- Holds the stator of an outer-rotor wheel motor on its fixed shaft and passes on 25 N m peak.
- Datum: middle of the stator stack, positive toward the cable side.
- Stack: 56 mm bore, -22.5 to 22.5, bonded on. Each sheet has a tab 4 mm wide and 1 mm high at 180 degrees.
- Insulating ring on the stack's negative end: 59.4 mm inside.
- Shaft: 22.03 mm seat, collar face at 6. The carrier is pressed on with retaining compound rated 180 °C, which holds it when the hub passes 85 °C and the press fit can loosen. A 6 mm key at 0 degrees, from -12.5 to 3.5, stands 2.5 mm proud.
- A turning bearing hub, up to 47.2 mm outside and 40 mm inside, reaches in from the negative end to -10.3. It holds a snap ring from -14.2 outward; its ribs start at -26.
- Insulated leads leave the shaft between 8.5 and 22.5 at 180 degrees and cross the rim of the positive end.
- Winding at about 125 °C.
- 5,000 a year.

A bearing hub has to turn inside this part, so it becomes a thin tube on a central web, not a solid boss. At 5,000 a year A380 die casting forms that directly; the seats are then turned, and the keyway broached.

- The tube is 55.9 mm outside, which leaves room for the bond, and 50 mm inside, clear of the turning hub.
- A flange 59 mm across and 1.5 mm thick stops the stack and stays inside the insulating ring.
- The shaft hub is 35 mm across and runs from -13 to 6, so it ends short of the snap ring and below the leads.
- The web is 3.5 mm thick, with six ribs 13 mm high. They end at -9, 1.3 mm short of the turning hub.
- At peak torque the key presses with 25 / 0.011 = 2.3 kN on about 25 mm², or 90 MPa.
- A groove 4.1 mm wide takes the tabs. The edge under the leads has a 1 mm chamfer.

CAD program (FreeCAD, mm):

```python
"""Stator carrier."""

import math
import FreeCAD as App
import Part
from FreeCAD import Vector

LEAD_IN, EDGE_BREAK = 0.5, 0.3
STOCK = 0.5
RIB_T = 2.5
RIB_NOSE_R = 0.7
RIB_ROOT_R = 0.8
COLLAR_Z = 6
CARRIER_SEAT_D = 22
KEY_W = 6
KEY_HUB_DEPTH = 2.8
STATOR_BORE = 56
STACK = 45
TAB_W = 4
TAB_H = 1
STACK_Z = STACK / 2
CARRIER_D, CARRIER_INSIDE_D, CARRIER_CHAMFER = 55.9, 50, 1  # as long as the stack; the leads cross its chamfered edge
FLANGE_D, FLANGE_T, HUB_D, HUB_END_Z = 59, 1.5, 35, -13
WEB_Z, WEB_T, SPOKES, SPOKE_H, VENT_D = -2.5, 3.5, 6, 13, 3.5
TAB_PLAY = 0.1
ORIGIN, AXIS = Vector(0, 0, 0), Vector(0, 0, 1)


def slope(degrees):
    return math.tan(math.radians(degrees))


def outline(points):
    """A closed face in the XZ plane through points; a third number is the radius of that corner."""
    places = [Vector(point[0], 0, point[1]) for point in points]
    corners = []
    for i, point in enumerate(points):
        corner = places[i]
        if len(point) == 2:
            corners.append((corner, None, corner))
            continue
        radius = point[2]
        before = (places[i - 1] - corner).normalize()
        after = (places[(i + 1) % len(places)] - corner).normalize()
        half = before.getAngle(after) / 2
        reach = radius / math.tan(half)
        middle = corner + (before + after).normalize() * (radius / math.sin(half) - radius)
        corners.append((corner + before * reach, middle, corner + after * reach))
    edges = []
    for i, (start, middle, end) in enumerate(corners):
        edges.append(Part.LineSegment(corners[i - 1][2], start).toShape())
        if middle is not None:
            edges.append(Part.Arc(start, middle, end).toShape())
    return Part.Face(Part.Wire(edges))


def turned(points, angle=0):
    """The outline revolved about Z, starting at angle."""
    return outline(points).rotated(ORIGIN, AXIS, angle).revolve(ORIGIN, AXIS, 360)


def edge_middle(edge):
    return Part.Vertex(edge.valueAt((edge.FirstParameter + edge.LastParameter) / 2))


def carrier_casting(grip=0):
    """The carrier as cast; grip lengthens its flange for the lathe's chuck."""
    foot, top, shoulder, lean = -STACK_Z - FLANGE_T - STOCK - grip, STACK_Z + STOCK, -STACK_Z + STOCK, slope(1.5)
    outside, inside, flange, hub, bore = CARRIER_D / 2 + 0.3, CARRIER_INSIDE_D / 2, FLANGE_D / 2 + STOCK, HUB_D / 2, CARRIER_SEAT_D / 2 - 0.4
    over, under, hub_top = WEB_Z + WEB_T / 2, WEB_Z - WEB_T / 2, COLLAR_Z + STOCK

    low, high, half = WEB_Z - SPOKE_H / 2, WEB_Z + SPOKE_H / 2, RIB_T / 2
    section = outline([(-half, low, RIB_NOSE_R), (half, low, RIB_NOSE_R), (half + 0.4, WEB_Z),
                       (half, high, RIB_NOSE_R), (-half, high, RIB_NOSE_R), (-half - 0.4, WEB_Z)])
    section = section.rotated(ORIGIN, AXIS, 90).translated(Vector(hub - 1, 0, 0))
    spoke = section.extrude(Vector(inside - hub + 2, 0, 0))
    spokes = [spoke.rotated(ORIGIN, AXIS, i * 360 / SPOKES) for i in range(SPOKES)]

    body = turned([(flange + 0.2, foot), (flange, shoulder), (outside + slope(0.8) * (top - shoulder), shoulder, 0.8), (outside, top),
                   (inside, top), (inside - lean * (top - over), over, 1.2), (hub + lean * (hub_top - over) * 2, over, 1.2), (hub, hub_top),
                   (bore, hub_top), (bore - 0.45, WEB_Z), (bore, HUB_END_Z), (hub, HUB_END_Z, 1), (hub + lean * (under - HUB_END_Z) * 2, under, 1.2),
                   (inside - lean * (under + STACK_Z), under, 1.2), (inside + lean * (-STACK_Z - foot), foot)], 180 / SPOKES)
    carrier = body.fuse(spokes).removeSplitter().Solids[0]

    # the roots of the spokes lie on both the spokes and the turned body
    all_spokes = Part.makeCompound(spokes)
    roots = [e for e in carrier.Edges
             if edge_middle(e).distToShape(all_spokes)[0] < 0.001 and edge_middle(e).distToShape(body)[0] < 0.001]
    carrier = carrier.makeFillet(RIB_ROOT_R, roots)

    vent = Part.makeCone(VENT_D / 2 - 0.3, VENT_D / 2, WEB_T, Vector((hub + inside) / 2 - 0.1, 0, under))
    for i in range(SPOKES):
        carrier = carrier.cut(vent.rotated(ORIGIN, AXIS, (i + 0.5) * 360 / SPOKES))
    return carrier


def carrier_outside():
    r = CARRIER_D / 2
    return [(r - EDGE_BREAK, STACK_Z), (r, STACK_Z - EDGE_BREAK), (r, -STACK_Z), (FLANGE_D / 2, -STACK_Z), (FLANGE_D / 2, -STACK_Z - FLANGE_T)]


def carrier_edge():
    """The chamfer inside its open end, run out into the air."""
    r = CARRIER_INSIDE_D / 2
    return [(r + CARRIER_CHAMFER, STACK_Z), (r - CARRIER_CHAMFER, STACK_Z - 2 * CARRIER_CHAMFER)]


def carrier_bore():
    r = CARRIER_SEAT_D / 2
    return [(r + LEAD_IN, COLLAR_Z), (r, COLLAR_Z - LEAD_IN), (r, HUB_END_Z - 1)]


carrier = carrier_casting()
carrier = carrier.common(turned([(0, STACK_Z), *carrier_outside(), (0, -STACK_Z - FLANGE_T)], 180))
carrier = carrier.cut(turned([(0, STACK_Z), *carrier_edge()]))
carrier = carrier.cut(turned([(0, COLLAR_Z + 1), (HUB_D / 2 + 1, COLLAR_Z + 1), (HUB_D / 2 + 1, COLLAR_Z), *carrier_bore(), (0, HUB_END_Z - 1)]))
keyway = Part.makeBox(CARRIER_SEAT_D / 2 + KEY_HUB_DEPTH, KEY_W, STACK, Vector(0, -KEY_W / 2, -STACK / 2))
carrier = carrier.cut(keyway)
# groove for the tabs of the laminations
groove = Part.makeBox(TAB_W, TAB_W + TAB_PLAY, 2 * STACK,
                      Vector(-STATOR_BORE / 2 + TAB_H + TAB_PLAY - TAB_W, -(TAB_W + TAB_PLAY) / 2, -STACK))
carrier = carrier.cut(groove)

result = carrier.removeSplitter()
Part.show(result)
```
